Behind a robot servo, the free arm of a bracket swings about a fixed stub of glass-filled nylon, in line with the driven side. Design the piece between them. From the flat pad at its foot, the stub is 5 mm across and 2.8 mm high, with a 0.3 mm chamfer at its end; a screw in its end has a washer head 6 mm across and 1.4 mm high. The arm has an 8 mm hole. The pad stands 0.8 mm out from the servo's rear face, and nothing may reach more than 5 mm from that face. The joint swings 170° and the piece may carry the whole 1.5 kg load, about 15 N, dry and without care. 50,000 a year.

Plastic turning on plastic without grease points to acetal, which slides well. The stub's glass fibres can still wear it, so the pair has yet to be run dry under load. The load is small: lead-in, chamfer and end play leave at least 2 mm of the bore bearing on the stub, and 15 N on 5 x 2 mm is 1.5 MPa.

The bush is 8 mm across to fill the arm's hole, with half a degree of draft so that it leaves the injection mould. Its bore is 5.2 mm, which leaves 0.2 mm of play on the stub.

The bore's running length is 2.6 mm against the stub's 2.8. The screw can therefore be tightened hard against the stub while the bush stays free, with 0.2 mm of end play. Above that, a 6.4 mm counterbore takes the screw's head. The head ends right at the 5 mm allowed. A bush 4.15 mm long would be about level with it, but on sliding out by its end play it would reach 0.8 + 0.2 + 4.15 = 5.15 mm, 0.15 mm too far. The total length is therefore 3.9 mm. The bush then reaches 4.9 mm at most, and the head stands 0.1 to 0.3 mm proud of it.

The counterbore leaves a rim of about 0.8 mm. The outer edge is rounded 0.4 mm to guide the arm on, and the foot of the bore has a lead-in for the stub.

The model, in CadQuery:

```python
"""Idler bush."""

import math
import cadquery as cq

DRAFT = 0.5
SLOPE = math.tan(math.radians(DRAFT))
LEAD_IN = 0.3
IDLER_SCREW_HEAD_D = 6
END_MARGIN = 0.1  # what is left of the 5 mm when the bush has slid out by its end play
IDLER_D, IDLER_END, IDLER_ROUND = 8, 5, 0.4
IDLER_PAD = 0.8
IDLER_STUB_D = 5
IDLER_STUB_END = 3.6
IDLER_PLAY = 0.2

length, journal = IDLER_END - IDLER_PAD - IDLER_PLAY - END_MARGIN, IDLER_STUB_END - IDLER_PAD - IDLER_PLAY
bore_r = (IDLER_STUB_D + IDLER_PLAY) / 2
head_r = IDLER_SCREW_HEAD_D / 2 + IDLER_PLAY

bush = (
    cq.Workplane("XZ")
    .polyline([
        (bore_r + LEAD_IN * math.tan(math.radians(30)), 0),
        (IDLER_D / 2, 0),
        (IDLER_D / 2 - length * SLOPE, length),
        (head_r, length),
        (head_r, journal),
        (bore_r, journal),
        (bore_r, LEAD_IN),
    ])
    .close()
    .revolve(360, (0, 0), (0, 1))
    .faces(">Z")
    .edges(cq.selectors.RadiusNthSelector(-1))
    .fillet(IDLER_ROUND)
)

result = bush
```
